- Fixed axle for a roller that carries the upper run of a rubber track on a mine robot.
- Datum: the outer face of the hull's side wall, 12 mm of weldable steel. The wall belongs to a flameproof hull. Its rim, 25 mm thick, is welded in later, flat against the wall's inner face right behind the axle, so nothing may stand proud there.
- The roller turns on two bearings, 20 × 42 × 12 mm. Their outermost faces lie 56 and 144 mm from the datum, with a 64 mm spacer tube between the inner rings. Rings and tube must be clamped together.
- A cap on the roller leaves room up to 169 mm from the datum.
- Load: in hard reversing the track presses on the roller with 1.4 kN, 100 mm from the datum.
- Slurry and grit.
- Four in each robot, 240 a year.

This is a cantilever with its load 100 mm out: 140 N m at the wall. The weakest section of the axle itself is the 20 mm spigot where it enters the wall, with 140,000 / 785 = 178 MPa. In 42CrMo4 that leaves a wide margin for shocks.

The spigot is 10 mm long and stops 2 mm short of the wall's inner face, which leaves a recess for weld, ground flush. The spigot's end has a 5 mm bevel, so the weld is 2 + 5 = 7 mm deep round a 20.5 mm hole. The moment shears it with 140,000 / (π × 10.25² × 7) = 61 MPa, and the wall's S355 yields in shear at about 205 MPa. With a plain 1 mm chamfer the weld would be 3 mm deep and bear 141 MPa, which is too much to leave room for shocks. A fillet weld on the wall's outer face has no room: the skirt of the robot's deck, 2 mm sheet, lies there with a slot 42 mm wide round the axle. At the two front axles the deck slides 6 mm forward before it lifts off, which leaves only 21 - 6 - 13 = 2 mm beside the 26 mm part. 42CrMo4 cracks beside a cold weld, so axle and wall are preheated to about 250 °C and cool slowly afterwards. Outside the wall the axle is 26 mm thick for 56 mm, and the end of that length is the shoulder for the first bearing. A 20 mm journal carries both bearings and the spacer.

Beyond it comes an M12 thread for a flanged locknut, which clamps the inner rings and the tube against the shoulder. A relief groove ahead of the thread lets the nut reach the bearing. The axle ends 159 mm out, 10 mm inside the cap. It is turned against the tailstock, since it is long for its diameter.

The part in OpenSCAD (millimetres):

```openscad
// Carrier axle. z = 0 is the roller's inner face, 28 mm out from the hull's outer face, and z points away from the hull.

$fn = 96;

COARSE = 1.75;      // M12
FLANGE_NUT = 14;    // DIN 6927: height
HULL_HALF = 275;
SIDE_T = 12;
TRACK_X = 375;
WHEEL_W = 144;
WHEEL_X = TRACK_X - WHEEL_W / 2;

root = HULL_HALF;
spigot = SIDE_T - 2;
bevel = 5;          // with the recess, it makes the weld 7 deep; preheat to 250 C

d = 20;             // 6004
nut = 12;
start = root - WHEEL_X;
inner = 28;         // the bearings' outer faces, from a wheel's inner face
outer = 116;
neck = nut - 1.5 * COARSE;
end = outer + FLANGE_NUT + 1;


module half_section() {
    polygon([
        [0, start - spigot],
        [d / 2 - bevel, start - spigot],
        [d / 2, start - spigot + bevel],
        [d / 2, start],
        [d / 2 + 3, start],
        [d / 2 + 3, inner],
        [d / 2, inner],
        [d / 2, outer - 1 - 0.8],
        [d / 2 - 0.8, outer - 1],
        [neck / 2, outer - 1],
        [neck / 2, outer + 3],
        [nut / 2, outer + 3],
        [nut / 2, end - 1.5],
        [nut / 2 - 1.5, end],
        [0, end]
    ]);
}


rotate_extrude() half_section();
```
